- Catches a spilt cup, 0.3 l, in the left bay of a round robot's cargo level, with a 2 mm rubber mat lying over nearly its whole floor.
- Datum: robot's axis, on the shelf that carries the tray; y forward, the bay toward -x.
- Bay walls: divider guide at x = -4, side wall at x = -164, back wall at y = -147. Side and back meet in a 117 mm radius.
- Hinge parts sweep a 28 mm radius about (-172.1, 110.5).
- The shut door's inner face: radius 193.9 from the axis.
- A rubber stop on the shelf, 10 across and 3 high, at radius 182, 12 degrees left of straight ahead, keeps the tray from sliding out.
- Parcels, up to 15 kg a shelf, are drawn out forward over its edge.
- Lifts out by hand for washing. 300 a year.

A shallow basin with a free outline, wanted a few hundred times a year, suits vacuum forming: 1.8 mm ABS, cut off level at the rim. The shelf carries the parcels, so the sheet needs no stiffness of its own.

The floor inside is about 41,000 mm². At 12 mm overall height it is 10.2 deep, or 0.42 l; the mat takes 0.08, which leaves 0.34 l when level.

The outline follows the bay with 0.5 mm of play at the rim. Walls lean 5 degrees to leave the tool, and the lower edges are rounded to 5 mm. Round the hinge the rim keeps 31.5 mm away, 3.5 clear of the sweep.

The front wall is a 35 degree ramp, so parcels slide over it rather than catch. It rises from a radius of 173 to 190 mm, 3.9 short of the door. The rubber stop sits under this ramp, out of the parcels' way, and lifting the tray clears it.

The model, in FreeCAD:

```python
"""Left drip tray."""

import math
import FreeCAD as App
import Part
from FreeCAD import Vector

BODY_R = 213
WALL = 3
LINER_X = 165.5
LINER_BACK = -148.5
LINER_R = 117
GUIDE = 8
DRIP_R, DRIP_H, DRIP_T, DRIP_PLAY, DRIP_DRAFT, DRIP_RAMP, DRIP_BLEND, DRIP_CORNER = 190, 12, 1.8, 0.5, 5, 35, 5, 31
PIVOT_R = 204.5
PIVOT_AZ = 57.3


def sin(a):
    return math.sin(math.radians(a))


def cos(a):
    return math.cos(math.radians(a))


def polar(r, az, z=0):
    return Vector(r * sin(az), r * cos(az), z)


PIVOT = polar(PIVOT_R, PIVOT_AZ)


def bay_plan(inset, front, z):
    """The floor of a right-hand bay, this far inside its side wall, back wall and guide, and this far outside a 31 mm circle round the hinge."""
    left, right = GUIDE / 2 + inset, LINER_X - WALL / 2 - inset
    back = LINER_BACK + WALL / 2 + inset
    r = LINER_R - inset
    corner = DRIP_CORNER + inset

    back_left = Vector(left, back, z)
    bend_start = Vector(right - r, back, z)
    bend_mid = Vector(right - r + r * sin(45), back + r - r * cos(45), z)
    bend_end = Vector(right, back + r, z)
    hinge_start = Vector(right, PIVOT.y - math.sqrt(corner**2 - (PIVOT.x - right)**2), z)
    hinge_mid = polar(PIVOT_R - corner, PIVOT_AZ, z)
    hinge_az = PIVOT_AZ - math.degrees(math.acos((front**2 + PIVOT_R**2 - corner**2) / (2 * front * PIVOT_R)))
    hinge_end = polar(front, hinge_az, z)
    left_az = math.degrees(math.asin(left / front))
    front_mid = polar(front, (hinge_az + left_az) / 2, z)
    front_left = polar(front, left_az, z)

    return Part.Wire([
        Part.LineSegment(back_left, bend_start).toShape(),
        Part.Arc(bend_start, bend_mid, bend_end).toShape(),
        Part.LineSegment(bend_end, hinge_start).toShape(),
        Part.Arc(hinge_start, hinge_mid, hinge_end).toShape(),
        Part.Arc(hinge_end, front_mid, front_left).toShape(),
        Part.LineSegment(front_left, back_left).toShape(),
    ])


def drip_basin(inset, high=DRIP_H):
    """A drip tray's outside, or what lies this far within it. Its front wall is a ramp, over which parcels slide."""
    lean, run = sin(DRIP_DRAFT) / cos(DRIP_DRAFT), cos(DRIP_RAMP) / sin(DRIP_RAMP)
    plans = [
        bay_plan(DRIP_PLAY + inset / cos(DRIP_DRAFT) + (DRIP_H - z) * lean, BODY_R + (z - inset) * lean, z)
        for z in (inset, high)
    ]
    foot, top = (DRIP_R - inset / sin(DRIP_RAMP) + (z - DRIP_H) * run for z in (inset, high))
    ramp = Part.makeCone(foot, top, high - inset, Vector(0, 0, inset))
    ramp.rotate(Vector(0, 0, 0), Vector(0, 0, 1), 180)
    basin = Part.makeLoft(plans, True, False).common(ramp).Solids[0]
    edges = [e for e in basin.Edges if e.CenterOfMass.z < high - 1]
    return basin.makeFillet(DRIP_BLEND - inset, edges)


def make_right_drip_tray():
    """Holds a spilt cup, 0.3 l. It lies loose behind its stop, and lifts out for washing and for service."""
    outside, inside = drip_basin(0), drip_basin(DRIP_T)
    return outside.cut(inside)


right = make_right_drip_tray()
result = right.mirror(Vector(0, 0, 0), Vector(1, 0, 0))
Part.show(result)
```
